- Upright pin of a door hinge on a benchtop laboratory machine. Two hinges per door, 400 pins a year.
- Datum: top face of the hinge fork's upper lug. The lower lug's underside is 42 below it.
- Both lugs have an 8 mm hole. Bronze bushes of bore 6 sit in them, from 3.85 to 11.85 and from 30.15 to 38.15 below the datum.
- Between the lugs, which are 20.3 apart, the door's arm is 18 high and has a slot 6 wide.
- The door turns 180° by hand, and the pin may turn with it.
- Worst load: the door lies wide open on two rubber buffers, 37 from the axis, and 50 N presses its free edge, 296 from the axis, toward the cabinet. Levered over the buffers, that pulls on the hinges with 50 x 259/37 = 350 N, 175 N a pin. The door's own 30 N at 158, with hinges 152 apart, adds 31 N square to it, so each pin takes 178 N sideways.
- It goes in from above, must not work out, and must come out for service.
- Room air, wiped with isopropanol.

Side load decides little here. Across the 20.3 mm between the lugs, 178 x 20.3/4 = 903 N mm on a section modulus of 20.8 mm³ gives 43 MPa, against about 205 for 304 stainless. The bushes set the diameter: 5.96 turns freely in their 6 mm bores with 0.04 play.

The pin is turned in one piece with its head. The head is 10 across because the lug's hole is 8 where no bush lines it. It is 2 high, with a chamfered edge.

The lower end carries a groove 0.75 wide and 5 across at its root, for a 0.7 mm spring clip. It begins 0.15 below the lower lug, so the pin has hardly any end play. Out there the notch also lies clear of the bending. A further 2.6 mm of pin backs the clip.

The end is chamfered 0.5 to find the bushes and the arm's slot from above.

The model, in FreeCAD:

```python
"""Hinge pin. z = 0 is under its head; the groove takes a DIN 6799 clip."""

import FreeCAD as App
import Part
from FreeCAD import Vector

HINGE_PIN = 6
PIN_HEAD_D = 10
PIN_GROOVE_D = 5
FORK_H = 42


def turned(profile):
    """A solid of revolution about z from points (radius, z)."""
    points = [Vector(radius, 0, z) for radius, z in profile]
    face = Part.Face(Part.makePolygon(points + points[:1]))
    return face.revolve(Vector(0, 0, 0), Vector(0, 0, 1), 360)


r, head, root, end = HINGE_PIN / 2 - 0.02, PIN_HEAD_D / 2, PIN_GROOVE_D / 2, -FORK_H - 3.5
groove = [(r, -FORK_H - 0.9), (root, -FORK_H - 0.9), (root, -FORK_H - 0.15), (r, -FORK_H - 0.15)]

result = turned([(0, end), (r - 0.5, end), (r, end + 0.5), *groove, (r, 0), (head, 0), (head, 1.5), (head - 0.5, 2), (0, 2)])
Part.show(result)
```
